- One of the two long outer members of a welded floor frame, 1524 long and 914 wide, under a moving deck. 40 a year, indoors.
- Datum: mid-length, with heights from the floor.
- It stands on three feet, 100 × 30, whose tops are at 6, centred at x −702, 140 and 702. A plate is welded over it at height 76.
- End members meet it square at x ±762. They will be cut from the section you choose, and the one at −762 has a vent.
- Cross members, cut to suit, butt on its inner face at x −545, −165, 215 and 445.
- A gearmotor pad is welded to the inner face from x −99 to 61, and passes on up to 12 kN, up or down.
- An anchor foot is welded to the same face from x 70 to 190.

The feet and the plate leave exactly 70 mm of height, so I look for a stock tube of that height: 70 × 50 × 4 in S235, sawn to 1524 mm.

The longest span between feet is 842 mm from centre to centre. Even with the whole 12 kN in its middle, the bending stress is 12,000 × 842 / 4 / 16,000 mm³ = 158 MPa, under the 235 MPa yield. The pad really sits close to a foot, so there is more in hand. The feet can't hold an upward pull, but the anchor foot does. Its middle is 149 mm from the pad's, which gives 12,000 × 149 / 16,000 mm³ = 112 MPa.

Both ends are mitred at 45°, which leaves the inner side 1424 mm long. A square cut would leave an open tube end at each corner of the frame. The mitres also join the inside of this rail to that of the end members, so it can breathe through the vent at −762 and needs no hole of its own. The faces stay plain, since everything else is welded on.

The model, in CadQuery:

```python
"""Base side rail. x = 0 is mid-length; z = 0 is the middle of the section, 41 above the floor. The inner face looks to +y."""

import cadquery as cq

BASE_L = 1524
BASE_TUBE = (50, 70, 4, 6)  # wide, high, wall, corner radius


def frame_tube(section, length, mitres=()):
    """A box section along x. Mitred ends (-1, 1) leave the -y side longest."""
    wide, high, wall, radius = section
    bore = (
        cq.Workplane("XY")
        .box(length, wide - 2 * wall, high - 2 * wall)
        .edges("|X")
        .fillet(radius - wall)
    )
    tube = cq.Workplane("XY").box(length, wide, high).edges("|X").fillet(radius).cut(bore)
    for end in mitres:
        corner = [
            (end * (length / 2 + 1), -wide / 2 - 1),
            (end * (length / 2 + 1), wide / 2 + 1),
            (end * (length / 2 - wide - 1), wide / 2 + 1),
        ]
        tube = tube.cut(cq.Workplane("XY").polyline(corner).close().extrude(high, both=True))
    return tube


result = frame_tube(BASE_TUBE, BASE_L, (-1, 1))
```
